Two of these arms carry the ripper at the back of a remote-controlled brick bulldozer. They swing up about 25° from level and must move as one.

Measured from the hull pivot, along the line to the carriage pivot:

- 0 mm: a 4.7 mm cross axle that joins both arms and must turn them together.
- 180 mm: a 4.7 mm axle on which the arm turns freely.
- Two cover tiles, 55.8 x 15.8 mm, on the outer face, centred at 80 and 136 mm and 4 mm below the line. Each has two 4.95 mm pegs, 6 mm long, 20 mm either side of its centre.
- Sideways the arm has 8.2 mm at the hull.
- A cylinder passes above: stay within 5 mm over the line.

Worst load: about 50 N along the line, on one arm, when a tooth snags while the drive is stalled. Dry indoor use. 40,000 a year.

The two pivots need different holes. At the hull a cross hole, 0.05 mm tight, locks the arm to the axle, so the pair swings together. At 180 mm a round 4.9 mm hole runs on the 4.7 mm axle.

Since the room above is taken, the arm gains its depth downwards. Its ends are 7.8 mm high; between 44 and 168 mm it is 15.8 mm, which backs the tiles over their full height. Four pin holes at 60, 100, 116 and 156 mm take the tiles' pegs. There is one more pin hole at 16 mm.

ABS is strong enough. Beside a round hole about 20 mm² is left, so 50 N gives 2.5 MPa.

The arm is moulded, parted at mid-thickness. A solid bar this deep would sink and cool slowly, so it is an I-section with a 2 mm web, a 1.2 mm rim and bosses round the holes. All holes run in the direction of pull, and no slides are needed.

The part in FreeCAD (millimetres):

```python
"""Ripper arm. A deep girder with slim ends, tiled on its outer side."""

from math import atan2, dist, radians, tan

import FreeCAD as App
import Part
from FreeCAD import Vector

U = 8
PLATE = 3.2
GAP = 0.2
HOLE, HOLE_Z, COUNTERBORE, COUNTERBORE_H = 4.9, 5.8, 6.2, 0.8
TIGHT = 0.05
AXLE, AXLE_ARM = 4.7, 1.85  # 0.1 under the standard 4.8 for a moulded running fit
BEAM = U - GAP
ROOF = 1.2
WEB = 2
DRAFT = 0.6
LAND = 2.8
TAIL = 408
FLOOR = 36.4
LOWER = FLOOR + PLATE
FLANK_TILE_PEGS = (-20, 20)
RIPPER_X = TAIL + U
SHANK_X = 596
RIPPER_ARM = ((RIPPER_X, LOWER + HOLE_Z), (SHANK_X, 48))
ARM_TILES = [(80, -U / 2), (136, -U / 2)]


def mirrored(half):
    return half + [(x, -z) for x, z in reversed(half)]


def pin_holes(points, length=BEAM):
    """Standard pin holes, counterbored at both ends."""
    r, floor = HOLE / 2, length / 2 - COUNTERBORE_H
    half = [(r, floor - 0.25), (r + 0.15, floor), (COUNTERBORE / 2 - 0.05, floor), (COUNTERBORE / 2, floor + 1), (0, floor + 1)]
    profile = [Vector(x, 0, z) for x, z in mirrored(half)]
    face = Part.Face(Part.makePolygon(profile + profile[:1]))
    hole = face.revolve(Vector(0, 0, 0), Vector(0, 0, 1), 360)
    return [hole.translated(Vector(x, y, 0)) for x, y in points]


def cross(length, less=0):
    """The standard cross section, along z about the origin."""
    long, thin = AXLE + 1, AXLE_ARM - less
    along_x = Part.makeBox(long, thin, length, Vector(-long / 2, -thin / 2, -length / 2))
    along_y = Part.makeBox(thin, long, length, Vector(-thin / 2, -long / 2, -length / 2))
    rod = Part.makeCylinder((AXLE - less) / 2, length, Vector(0, 0, -length / 2))
    return along_x.fuse(along_y).common(rod)


def girder(outline, holes):
    """An I-section beam about the XY plane: rim, web and bosses, with a cross hole at the origin."""
    draft = BEAM / 2 * tan(radians(DRAFT))
    beam = Part.makeLoft([outline(0, 0), outline(draft, BEAM / 2)], True)

    # The pockets widen towards the open side and leave the bosses standing
    foot = outline(ROOF, WEB / 2)
    top = outline(ROOF - draft, WEB / 2 + BEAM / 2)
    pockets = Part.makeLoft([foot, top], True)
    r = (BEAM + 0.5) / 2
    for x, y in [*holes, (0, 0)]:
        boss = Part.makeCone(r, r - BEAM * tan(radians(1.5)), BEAM, Vector(x, y, 0))
        pockets = pockets.cut(boss)

    lead_in = Part.makeCone(AXLE / 2, AXLE / 2 + 2 * tan(radians(12)), 2, Vector(0, 0, LAND))
    beam = beam.cut(pockets).cut(lead_in)
    beam = beam.fuse(beam.mirror(Vector(0, 0, 0), Vector(0, 0, 1))).removeSplitter()

    for hole in pin_holes(holes):
        beam = beam.cut(hole)
    return beam.cut(cross(60, TIGHT)).removeSplitter()


length, low = dist(*RIPPER_ARM), BEAM / 2 - 2 * U + GAP


def outline(inset, z):
    """The side view of the arm at height z, moved inwards by inset."""
    r, bottom = BEAM / 2 - inset, low + inset
    drop = -BEAM / 2 - low
    # Sloping sides shift the corners along x as well
    left = inset * tan(atan2(drop, 24) / 2)
    right = inset * tan(atan2(drop, 10) / 2)
    points = [
        Vector(0, -r, z),
        Vector(20 + left, -r, z),
        Vector(44 + left, bottom, z),
        Vector(length - 12 - right, bottom, z),
        Vector(length - 2 - right, -r, z),
        Vector(length, -r, z),
    ]
    start, end = Vector(0, r, z), Vector(length, r, z)
    return Part.Wire(
        [
            Part.Arc(start, Vector(-r, 0, z), points[0]).toShape(),
            *[Part.LineSegment(a, b).toShape() for a, b in zip(points, points[1:])],
            Part.Arc(points[-1], Vector(length + r, 0, z), end).toShape(),
            Part.LineSegment(end, start).toShape(),
        ]
    )


result = girder(outline, holes=[(length, 0), (2 * U, 0), *[(x + dx, y) for x, y in ARM_TILES for dx in FLANK_TILE_PEGS]])
Part.show(result)
```
